Between the shoulder and elbow of a workshop robot, 400 a year, this link joins two parallel axes 900 mm apart; take z from shoulder to elbow and y along the shoulder axis. Both reducer cases enter from the +y side and run in oil: at z 0 a seat at y −115 with a 190 mm pilot, 41 mm deep, and sixteen M10 on 216 mm, and at z 900 a seat at y −140 with a 124 mm pilot, 38 mm deep, and sixteen M6 on 143 mm. It passes 3,900 N m at the shoulder and 1,030 N m at the elbow, carries 63 kg beyond the elbow, takes buffers on its flanks at the ends of travel (x ±95, z 103 to 147; x ±75, z 768 to 817), and leads an 18.5 mm harness up its inside, entering and leaving on the +y side. Its −y face holds two hose clamps (at z 140 and z 765, each on two M5 52 mm apart) and equipment on six M6; an earth wire ends inside on an M5 screw; and a 6 mm gauge pin through the arm into its neighbour finds zero at each joint (x 0, z −129; x 63, z 963).

Stiffness over 900 mm decides the material. At z 500, iron with 9 mm walls has a second moment of 12.0 × 10⁶ mm⁴ about y, at 169 GPa. Aluminium in the same outline, at 72 GPa, has 26.5 × 10⁶ mm⁴ even as a solid bar: still 6% less stiff, and over a quarter heavier. So the arm is a cored sand casting in ductile iron.

It is a box that tapers from 194 to 138 mm wide, because the bending moment falls towards the elbow. Each end closes into a cup that holds its reducer's oil, with a port on either side: with the arm level, one fills and the other drains. Both seats face the same way and are cut in one set-up, which keeps the axes parallel.

Two windows, 88 mm wide, open the +y side. They support the core in the mould and let the harness in and out, at some cost in torsional stiffness. Inside, two milled seats take harness clamps. Cast pads on the flanks meet the buffers.

The part in build123d (millimetres):

```python
"""Lower arm."""

import math
from functools import cache
from typing import NamedTuple
from build123d import *

O, X, Y, Z = Vector(), Vector(1, 0, 0), Vector(0, 1, 0), Vector(0, 0, 1)
ARM_LENGTH = 900
DRAFT, STOCK = 1.2, 3  # of sand castings
LEAD_IN = 0.8
PITCH = {3: 0.5, 4: 0.7, 5: 0.8, 6: 1, 8: 1.25, 10: 1.5, 12: 1.75}
REDUCER2_FACE = -66
ARM_PARTING, ARM_FACE, HUB_FACE, ARM_WALL = -155, -220, -205, 9
ARM_ROWS = [(0, 97, 63, -140, -203), (22, 96, 62, -138, ARM_FACE), (135, 93, 60, -119, ARM_FACE), (500, 82, 54, -131, ARM_FACE),
            (810, 72, 48, -143, ARM_FACE), (872, 70, 47, -145, ARM_FACE), (892, 69, 46, -146, -203)]  # z, half width, half face, inner y, outer y
ARM_BOSSES = [(205, 54), (400, 53), (625, 52)]
CORE_HOLES = [(56, 47, 21), (848, 35, 20)]  # z, half width, half height
ARM_WINDOWS, ARM_SADDLES, ARM_SADDLE_SEAT = [(170, 420), (535, 775)], (360, 565), -200
ARM_STRIKERS = [(68, 94, 103, 147, -109), (50, 73.5, 768, 817, -129)]  # pads that meet the dampers: x and z from and to, and their top
GAUGE2, GAUGE3, GAUGE_D = Vector(0, 0, -129), Vector(63, 0, 63), 6  # a gauge pin passes both links at zero
REDUCER3_FACE = -110
CLAMP_SCREWS = 26


class Reducer(NamedTuple):
    """A two-stage cycloidal reducer: z = 0 is the face of its carrier. Bolt rings are size, circle and count."""
    name: str
    rating: str
    ratio: int
    kg: float
    flange_d: float
    pilot_d: float
    carrier_d: float
    bore: float
    length: float
    flange: tuple
    case_bolts: tuple
    carrier_bolts: tuple
    crank_r: float
    input_r: float


REDUCER2 = Reducer("Reducer 2", "1600 N m", 150, 20, 238, 190, 164, 44, 88, (25, 49), (10, 216, 16), (12, 136, 12), 47, 14)
REDUCER3 = Reducer("Reducer 3", "412 N m", 140, 6.3, 159, 124, 104, 32, 66, (12, 30), (6, 143, 16), (10, 74, 6), 30, 9)


def on(point, up, across=None):
    """The plane through a point that looks along up."""
    return Plane(point, x_dir=across or (Y if abs(up.X) > 0.9 else X), z_dir=up)


def polar(r, angle):
    return r * math.cos(math.radians(angle)), r * math.sin(math.radians(angle))


def circle_of(d, count, start=0.0):
    return [polar(d / 2, start + 360 * k / count) for k in range(count)]


def oblong(u0, u1, v0, v1, r):
    return [(u0, v0, r), (u1, v0, r), (u1, v1, r), (u0, v1, r)]


def grid(us, vs):
    return [(u, v) for u in us for v in vs]


def both(size):
    return -size, size


def anticlockwise(points):
    return points if sum(p[0] * q[1] - p[1] * q[0] for p, q in zip(points, points[1:] + points[:1])) > 0 else points[::-1]


def flipped(points):
    """The same places, seen from the other side."""
    return [(u, -v, *rest) for u, v, *rest in points]


def corners(points):
    """Start, middle and end of the arc at each corner (u, v, radius) of a closed outline."""
    arcs = []
    for k, (u, v, r) in enumerate(points):
        corner = Vector(u, v)
        back, ahead = ((Vector(*points[n % len(points)][:2]) - corner).normalized() for n in (k - 1, k + 1))
        half = math.radians(back.get_angle(ahead)) / 2
        leg = r / math.tan(half)
        arcs.append((corner + back * leg, corner + (back + ahead).normalized() * (r / math.sin(half) - r) if r else corner, corner + ahead * leg))
    return arcs


def outline(points, plane=Plane.XY):
    """A sketch of straight lines and rounded corners."""
    arcs = corners(anticlockwise(points))
    with BuildSketch(plane, mode=Mode.PRIVATE) as sketch:
        with BuildLine():
            for (start, middle, end), following in zip(arcs, arcs[1:] + arcs[:1]):
                if (end - start).length > 1e-4:
                    ThreePointArc(start, middle, end)
                if (following[0] - end).length > 1e-4:
                    Line(end, following[0])
        make_face()
    return sketch.sketch.face()


def spin(profile, plane=Plane.XY, mode=Mode.ADD):
    """Revolves points (r, z, corner radius if any) about the normal of a plane."""
    section = outline([(*p, 0)[:3] for p in profile], Plane(plane.origin, x_dir=plane.x_dir, z_dir=-plane.y_dir))
    return revolve(section, Axis(plane.origin, plane.z_dir), mode=mode, clean=mode != Mode.PRIVATE)


def boss(d, height, plane, edge=2, mode=Mode.ADD):
    """A round boss with draft."""
    spin([(0, 0), (d / 2 + height * math.tan(math.radians(2 * DRAFT)), 0), (d / 2, height, edge), (0, height)], plane, mode)


def slab(points, plane, front, back=0, edge=0, mode=Mode.ADD):
    """An outline drawn to both sides of a parting plane, with draft and rounded edges."""
    with BuildPart(mode=Mode.PRIVATE) as part:
        for reach, side, seen in ((front, plane, points), (back, on(plane.origin, -plane.z_dir, plane.x_dir), flipped(points))):
            if reach:
                extrude(outline(seen, side), reach, taper=DRAFT)
                if edge:
                    fillet(part.faces().sort_by(Axis(O, side.z_dir))[-1].edges(), edge)
    add(part.part, mode=mode)


class Seat(NamedTuple):
    """A round recess or faced spot, from its floor up. A fit is finish-cut and has a lead-in; cored is the hole that is there before."""
    name: str
    floor: Plane
    d: float
    depth: float
    cored: float = 0
    fit: bool = False
    lead_in: bool = True

    def tools(self):
        r, lead = self.d / 2, [(self.d / 2, self.depth - LEAD_IN), (self.d / 2 + LEAD_IN, self.depth)]
        return [spin([(0, 0), (r, 0), *(lead if self.fit and self.lead_in else [(r, self.depth)]), (0, self.depth)], self.floor, Mode.PRIVATE)]


class Pocket(NamedTuple):
    """A milled pocket or flat, from its floor up; band is the width to clear where its middle is open."""
    name: str
    floor: Plane
    points: list
    depth: float
    band: float = 0

    def tools(self):
        return [extrude(outline(self.points, self.floor), self.depth, mode=Mode.PRIVATE)]


class Holes(NamedTuple):
    """Holes into a face: drilled, twist drilled, flat-bottomed, reamed, reamed to the end, or bored."""
    name: str
    face: Plane
    points: list
    d: float
    depth: float
    kind: str = "drilled"

    @property
    def drill(self):
        return (round(self.d - (0.2 if self.d < 13 else 0.5), 1), self.depth + 2) if self.kind in ("reamed", "bored") else (self.d, self.depth)

    def tools(self):
        return drills(self, {"flat": 180, "bored": 180, "twist drilled": 118}.get(self.kind, 140))


class Taps(NamedTuple):
    """Tapped holes into a face; fine is the pitch of a fine thread."""
    name: str
    face: Plane
    points: list
    d: float
    depth: float
    fine: float = 0

    @property
    def pitch(self):
        return self.fine or PITCH[self.d]

    @property
    def drill(self):
        return round(self.d - self.pitch + 0.01, 1), self.depth + math.ceil(2 * self.pitch)

    @property
    def threads(self):
        return [{"male": False, "d": self.d, "pitch": self.pitch, "from": self.face.from_local_coords((u, v, 0)),
                 "to": self.face.from_local_coords((u, v, -self.depth))} for u, v in self.points]

    def tools(self):
        return drills(self, 140)


def drills(holes, point):
    d, depth = holes.drill
    steps = [(holes.d / 2, -holes.depth), (d / 2, -holes.depth)] if d < holes.d else []
    tool = spin([(0, 0), (holes.d / 2, 0), *steps, (d / 2, -depth), (0, -depth - d / 2 * math.tan(math.radians(90 - point / 2)))], mode=Mode.PRIVATE)
    return [holes.face.location * Pos(u, v) * tool for u, v in holes.points]


def machine(cuts):
    if cuts:
        add([tool for feature in cuts for tool in feature.tools()], mode=Mode.SUBTRACT)


def bolt_ring(bolts):
    return circle_of(bolts[1], bolts[2], 180 / bolts[2])


def case_seat(reducer, face, cored):
    """What a link needs to take a reducer's case; face lies under the case's flange."""
    return [Seat("Face for the reducer", face, reducer.flange_d + 22, STOCK + 5, cored),
            Seat("Case pilot", face.offset(reducer.flange[1] - reducer.length - 3), reducer.pilot_d, reducer.length - reducer.flange[1] + 3, cored, True),
            Taps("Case screws", face, bolt_ring(reducer.case_bolts), reducer.case_bolts[0], 2 * reducer.case_bolts[0])]


def oil_port(face, depth):
    return [Holes("Oil plug seat", face.offset(6), [(0, 0)], 18, 6, "flat"), Holes("Oil way", face, [(0, 0)], 9, depth), Taps("Oil port", face, [(0, 0)], 10, 10, 1)]


def clamp_taps(face):
    return Taps("Hose clamp screws", face, grid(both(CLAMP_SCREWS), [0]), 5, 8)


SADDLE_SPAN = 20  # from the middle of a saddle to each screw


def saddle_seat(face):
    return [Pocket("Saddle seat", face, oblong(*both(SADDLE_SPAN + 12), *both(14), 10), STOCK + 1), Taps("Saddle screws", face, grid(both(SADDLE_SPAN), [0]), 5, 10)]


ARM_HUBS = [(REDUCER2, on(Y * (REDUCER2_FACE - REDUCER2.flange[1]), Y), 101, 68),
            (REDUCER3, on((0, REDUCER3_FACE - REDUCER3.flange[1], ARM_LENGTH), Y), 72, 33)]  # reducer, its seat, radius of hub and dome
ARM_CLAMPS = [on((2, ARM_FACE - 3, 140), -Y), on((4, ARM_FACE - 3, 765), -Y).rotated((0, 28, 0))]
ARM_PORTS = [on((side * (reducer.flange_d / 2 + 2.5), face.origin.Y + reducer.flange[1] - reducer.length + 3, face.origin.Z), X * side)
             for reducer, face, _, _ in ARM_HUBS for side in both(1)]  # with the arm level, one of each pair drains and the other fills and vents
ARM_EARTH = on((20, ARM_SADDLE_SEAT, 402), Y)
ARM_GAUGES = [on(gauge + Vector(0, ARM_PARTING + 14, z), Y, gauge.normalized()) for gauge, z in ((GAUGE2, 0), (GAUGE3, ARM_LENGTH))]
ARM_SADDLE_FACES = [on((0, ARM_SADDLE_SEAT, z), Y) for z in ARM_SADDLES]


def arm_section(z, half, flat, inner, outer, wall=0):
    """Across the lower arm: a box, widest at the parting, with broad chamfers beside its outer face."""
    side = [(half - 1 - wall, inner - wall, 7 - wall / 3), *([] if wall else [(half, ARM_PARTING, 0)]), (half - 1 - wall, -182 + wall / 2, 8), (flat - wall / 2, outer + wall, 10)]
    return outline(side + [(-u, v, r) for u, v, r in side[::-1]], Plane.XY.offset(z))


def oval(half_width, half_height):
    end = 0.6 * half_height
    half = [(half_width, -0.7 * half_height, end), (half_width, 0.7 * half_height, end), (0, 1.1 * half_height, 2 * half_width)]
    return half + [(-u, -v, r) for u, v, r in half]


@cache
def lower_arm_shape():
    parting = Plane.XZ.offset(-ARM_PARTING)
    with BuildPart() as part:
        loft([arm_section(*row) for row in ARM_ROWS], ruled=True)
        for reducer, face, r, dome in ARM_HUBS:
            rim, top = reducer.flange_d / 2 + 2, face.origin.Y + STOCK
            spin([(0, top), (rim - 1, top), (rim, ARM_PARTING), (rim - 0.2, ARM_PARTING - 6, 3), (r + 1, -174, 6), (r, HUB_FACE, 9), (dome, HUB_FACE, 4),
                  (dome / 2, ARM_FACE + 1, dome), (0, ARM_FACE + 1)], on(Z * face.origin.Z, Y))
        slab(oblong(*both(ARM_HUBS[0][2] + 5), *both(15), 1), on(Y * -166, -Y), 33)  # flats for the vise
        for z, x in ARM_BOSSES:
            for side in both(x):
                boss(20, 16, on((side, ARM_FACE + 14, z), -Y))
        for face in ARM_CLAMPS:
            slab(oblong(*both(38), *both(15), 6), face.offset(-6), 6)
        for z, *size in CORE_HOLES:
            slab(oval(*size), on((0, ARM_FACE - 1, z), Y), 5, mode=Mode.SUBTRACT)
        for face in ARM_PORTS:
            inner, outer = (face.offset(by).origin.X for by in (-30, 2))
            slab(oblong(inner, outer, face.origin.Z - 13, face.origin.Z + 13, 5), parting, ARM_PARTING - face.origin.Y + 13, edge=3)
        for x0, x1, z0, z1, top in ARM_STRIKERS:
            for side in both(1):
                slab(oblong(side * x0, side * x1, z0, z1, 4), parting, 12, top - ARM_PARTING)
        for face in ARM_GAUGES:
            slab(oblong(-20, 7, *both(7), 6), face.offset(ARM_PARTING - face.origin.Y), face.origin.Y - ARM_PARTING, 3)
    return part.part


@cache
def lower_arm_core():
    """The room inside the arm and the cups for both reducers, with their prints."""
    with BuildPart() as part:
        loft([arm_section(*row, ARM_WALL) for row in [(30, *ARM_ROWS[1][1:]), *ARM_ROWS[2:-2], (866, *ARM_ROWS[-2][1:])]], ruled=True)
        spin([(0, -166), (90, -166, 4), (89, HUB_FACE + ARM_WALL, 6), (0, HUB_FACE + ARM_WALL - 10)], on(O, Y))
        for reducer, face, _, _ in ARM_HUBS:
            floor = reducer.flange[1] - reducer.length - 12
            spin([(0, 5), (reducer.flange_d / 2 + 5, 5), (reducer.flange_d / 2 + 3, floor, 12), (0, floor)], face, Mode.SUBTRACT)
            spin([(0, 30), (reducer.pilot_d / 2 - 4, 30), (reducer.pilot_d / 2 - STOCK, 0), (reducer.pilot_d / 2 - 4, floor + 12, 3), (0, floor + 12)], face)
        for face in ARM_SADDLE_FACES:
            slab(oblong(*both(28), *both(12), 8), face.offset(-12), 12 + STOCK, mode=Mode.SUBTRACT)
        boss(16, 12 + STOCK, ARM_EARTH.offset(-12), mode=Mode.SUBTRACT)
        for z0, z1 in ARM_WINDOWS:
            slab(oblong(*both(44), z0, z1, 34), Plane.XZ.offset(160), 0, 70)
        for z, width, height in CORE_HOLES:
            slab(oval(width - 6, height - 6), on((0, HUB_FACE + 4, z), -Y), 45)
    return part.part


ARM_JIG_HOLES = [Taps("Equipment bosses", on(Y * (ARM_FACE - 2), -Y), [(side, z) for z, x in ARM_BOSSES for side in both(x)], 6, 6), *map(clamp_taps, ARM_CLAMPS),
                 *(cut for face in ARM_PORTS for cut in oil_port(face, 28)[1:])]
LOWER_ARM_CUTS = [
    *(cut for reducer, face, _, _ in ARM_HUBS for cut in case_seat(reducer, face, 0)),
    *(cut for face in ARM_SADDLE_FACES for cut in saddle_seat(face)), *(Holes("Gauge hole", face, [(0, 0)], GAUGE_D, 18) for face in ARM_GAUGES),
    Pocket("Earth lug", ARM_EARTH, oblong(*both(12), *both(11), 10), STOCK + 1), Taps("Earth screw", ARM_EARTH, [(0, 0)], 5, 11),
    *(Pocket("Oil plug seat", on(face.origin - Y * 10, Y, face.z_dir), oblong(0, 22, *both(28), 10), 32) for face in ARM_PORTS),
]
shape = lower_arm_shape()
core = lower_arm_core()
cuts = LOWER_ARM_CUTS + ARM_JIG_HOLES

with BuildPart() as part:
    add(shape)
    add(core, mode=Mode.SUBTRACT)
    machine(cuts)

result = part.part
```
